Three HEPA cassettes stand side by side in a box under a safety cabinet. They seal against this part, which divides used air in front from filtered air behind.

Its front face starts under the box's rim and leans 6°, foot to the rear. Measure down that face from the rim, and sideways from the middle.
- Box: floor 598.5 mm vertically below the rim, end plates 1,197 mm apart.
- Cassettes: 372 x 500 mm, centres 300 mm down and 381 mm apart, with frames 20 mm wide. Their gaskets are 18 mm wide and start 2 mm inside the outer edge. Clamping squeezes them from 6 to 4 mm.
- Clamping: four M6 rods, 70 mm down, at 190.5 and 571.5 mm to each side. They need threads here.
- Four bars, 6 mm wide and 25 mm deep, stand on the face below the rods, from 90 to 580 mm down. A rail for the cassettes joins it at 580 mm.

Pressure across it stays below the fans' rated 600 Pa. It is fumigated before filter changes. Make 300 a year.

The seat must give each gasket a flat, unbroken land and leave the filter area open. It is one sheet of 2 mm DC01 steel, laser-cut, welded airtight into the box and powder-coated. At 600 Pa the air pushes on it with 0.72 m² x 600 = 430 N; the four bars and the rail stiffen it against that. They also take the push of the gaskets, which is greater: soft closed-cell foam squeezed by a third gives some 40 kPa, on 0.089 m² about 3,600 N. From air and gaskets together, an inner bar and its 49 mm web carry 1.67 N/mm and bend 5 x 1.67 x 490⁴ / (384 x 210,000 x 18,600) = 0.3 mm between the bar's ends, which is little against the gaskets' 2 mm of squeeze.

The three openings are 332 x 460 mm, the clear size inside the cassette frames, so no filter area is covered. This leaves 49 mm webs between them. Two gaskets take 18 mm each, and the 13 mm left in the middle holds the inner rods' press-in nuts. Their 8.7 mm holes clear the gaskets by about 2 mm on each side. The nuts are open right through, so all four rods must be set in thread sealant; otherwise used air would get past the filters there.

The sheet is 1,197 mm wide and 601.6 mm long. That is 598.5 / cos 6° less 0.2 mm, because the lean lifts its rear top edge by 2 x sin 6° = 0.2 mm toward the rim.

The part in build123d (millimetres):

```python
"""Filter seat, laid flat: its front face is on z = 0, the rim at y = 0, and down the face is -y."""

from math import cos, radians, sin
from build123d import *

SHEET = 1.5
STIFF = 2
PLATE = 3
CHAMBER = 600
TROUGH = 55
HEPA = 110
FRAME = 20
SQUEEZED = 4
BOX_H = 600
BOX_LEAN = 6
RIM = -TROUGH - SQUEEZED - PLATE  # underside of the box's rim, as a height from the lower edge of the cabinet's shell
SEAT_X = 208
CASSETTE = (372, 500)
CASSETTE_DROP = 300
CASSETTE_PITCH = 381
CLINCH = {4: (5.4, 7.9, 2), 5: (6.4, 8.7, 2), 6: (8.7, 11, 4)}


def facing(x, h, rise=0, y=0):
    """A frame on a face that looks forward: x across, y up the face, z out of it."""
    return Location(Plane((x, y, h), x_dir=(0, 1, 0), z_dir=(cos(radians(rise)), 0, sin(radians(rise)))))


SEAT = facing(SEAT_X, RIM, -BOX_LEAN)
CASSETTES = [SEAT * Pos(k * CASSETTE_PITCH, -CASSETTE_DROP, 0) for k in (-1, 0, 1)]
CLAMP = SEAT * Pos(0, CASSETTE[1] / 2 - CASSETTE_DROP, SQUEEZED + HEPA)
CASSETTE_RODS = [CLAMP * Pos(k * CASSETTE_PITCH / 2, -20, -SQUEEZED - HEPA) for k in (-3, -1, 1, 3)]


def pierce(places, d, depth=8):
    with Locations(*places):
        Cylinder(d / 2, 2 * depth, mode=Mode.SUBTRACT)


def local(frame, places):
    return [frame.inverse() * place for place in places]


def within(size, border):
    return [side - 2 * border for side in size]


length = (BOX_H - SHEET) / cos(radians(BOX_LEAN)) - 0.2
with BuildPart() as p:
    with BuildSketch():
        with Locations((0, -0.2 - length / 2)):
            Rectangle(2 * (CHAMBER - SHEET), length)
        with Locations(*local(SEAT, CASSETTES)):
            RectangleRounded(*within(CASSETTE, FRAME), 5, mode=Mode.SUBTRACT)
    extrude(amount=-STIFF)
    pierce(local(SEAT, CASSETTE_RODS), CLINCH[6][0])

result = p.part
```
